Pressed into a 258 H6 seat, against a shoulder at height 0, this ring carries one row of a reducer's main bearing: 36 balls of 16 mm on a 232 mm circle, centres at 11, pressing outward and down at 45 degrees with up to 9 kN each. The seat is at least 17 mm deep, and a 4 mm thick cage passes through the ball centres, leaning outward by 33 degrees as it rises. Below the shoulder lie loose 9 mm pins on a 240 mm circle, which must not fall inward, and 1.5 mm below it runs the side of a disc that needs guiding; a hub of 216 mm turns inside, and 6,000 rings go in each year.

Ball loads of 9 kN call for through-hardened bearing steel, 100Cr6. Tube of that steel wastes little in turning; faces, outside and raceway are then ground.

The outside is 258.06 mm for the press fit, and the ring is 16 mm wide, so it stays inside the seat. The raceway has a radius of 8.3 mm against the ball's 8. On the loaded side its shoulder comes in to 236 mm, so a ball that climbs under tilting load still has raceway beneath it. The other side opens to 252 mm for the cage and for the balls to enter.

A thin lip, 226.6 to 230.6 mm, stands 1.4 mm below the back. Its outside passes 0.2 mm inside the pins, so they cannot leave their grooves, and its end stops 0.1 mm short of the disc and guides it. One ring thus does three jobs.

CAD program (FreeCAD, mm):

```python
"""Outer ring."""

import math
import FreeCAD as App
import Part
from FreeCAD import Vector

SEAT_D = 258
EDGE = 0.5  # lead-in of bores, seats and spigots
PIN_ROOM = 42
DISC_W = 19.5
DISC_FLOAT = 0.1  # a side, to the lips of the outer rings
BALL_D = 16
BALL_CIRCLE = 232
CONTACT_ANGLE, RACE_R = 45, 8.3
BALL_RISE = 11  # from the outer ring's back to the ball centres
OUTER_W, OUTER_MOUTH, OUTER_SHOULDER = 16, 252, 236  # shoulders carry the raceways on to 74 degrees or more
OUTER_TIGHT = 0.06
LIP_BORE, LIP_D, LIP_WEB = 226.6, 230.6, 1.5  # the lip keeps the pins in their grooves
LIP_H = PIN_ROOM / 2 - DISC_W - DISC_FLOAT
RACE_SHIFT_R = (RACE_R - BALL_D / 2) * math.cos(math.radians(CONTACT_ANGLE))
RACE_SHIFT_Z = (RACE_R - BALL_D / 2) * math.sin(math.radians(CONTACT_ANGLE))


def outer_race():
    """The outer ring's raceway as (r, z): its shoulder and its bottom."""
    r, z = BALL_CIRCLE / 2 - RACE_SHIFT_R, BALL_RISE + RACE_SHIFT_Z
    return (OUTER_SHOULDER / 2, z - math.sqrt(RACE_R**2 - (OUTER_SHOULDER / 2 - r) ** 2)), (r + RACE_R, z)


shoulder, bottom = outer_race()
rim = (SEAT_D + OUTER_TIGHT) / 2
points = [Vector(r, 0, z) for r, z in (
    bottom, (OUTER_MOUTH / 2, OUTER_W), (rim - EDGE, OUTER_W), (rim, OUTER_W - EDGE), (rim, 2 * EDGE), (rim - 2 * EDGE, 0),
    (LIP_D / 2, 0), (LIP_D / 2, -LIP_H), (LIP_BORE / 2, -LIP_H), (LIP_BORE / 2, LIP_WEB), (LIP_D / 2, LIP_WEB),
    (shoulder[0], 2 * LIP_WEB), shoulder)]

centre = Vector(bottom[0] - RACE_R, 0, bottom[1])
half = math.atan2(shoulder[1] - centre.z, shoulder[0] - centre.x) / 2
middle = centre + Vector(RACE_R * math.cos(half), 0, RACE_R * math.sin(half))
race = Part.Arc(points[-1], middle, points[0]).toShape()

profile = Part.Face(Part.Wire(Part.makePolygon(points).Edges + [race]))
ring = profile.revolve(Vector(0, 0, 0), Vector(0, 0, 1), 360)

result = ring
Part.show(result)
```
